Two matched angular-contact bearings on a 12 mm ground journal must stand 30 mm apart, face to face, and this part holds their inner rings (14.9 mm outside) at that distance while turning at 60,000 rpm. A locknut clamps it with 1 kN. A fixed outer spacer, bored 14.7 mm, surrounds it and does the same for the outer rings; the two must be equally long within 0.002 mm and shorten alike, the outer one by about 2.1 µm, or the bearings lose their preload. Little air may pass between the spacers, and the whole rotor is allowed 0.05 g mm of unbalance.

Length is what matters here, so the spacer is a plain ring with parallel faces. It is turned from stainless 420, hardened, and ground to length together with the outer spacer.

An outside of 14.5 mm stays within the inner rings' 14.9 mm faces. It also leaves a gap of only 0.1 mm to the outer spacer, which throttles the air. The section is 52 mm², so 1 kN shortens it by 1,000 x 30 / (200,000 x 52) = 2.9 µm, within 1 µm of its partner.

The bore is honed to 12.004 mm. A looser fit would cost balance: the ring weighs 12 g, and half of 0.004 mm of play already shifts it by 0.024 g mm, about half the rotor's allowance. Chamfers of 0.1 mm keep burrs off the faces.

The part in OpenSCAD (millimetres):

```openscad
// Inner spacer.

$fn = 96;

JOURNAL = 12;
SPACER_L = 30;
INNER_LAND = 14.5;
SPACER_BORE = JOURNAL + 0.004;
CHAMFER = 0.1;

module half_section(outside, inside, length, c) {
    ro = outside / 2;
    ri = inside / 2;
    polygon([
        [ri + c, 0],
        [ro - c, 0],
        [ro, c],
        [ro, length - c],
        [ro - c, length],
        [ri + c, length],
        [ri, length - c],
        [ri, c]
    ]);
}

rotate_extrude()
    half_section(INNER_LAND, SPACER_BORE, SPACER_L, CHAMFER);
```
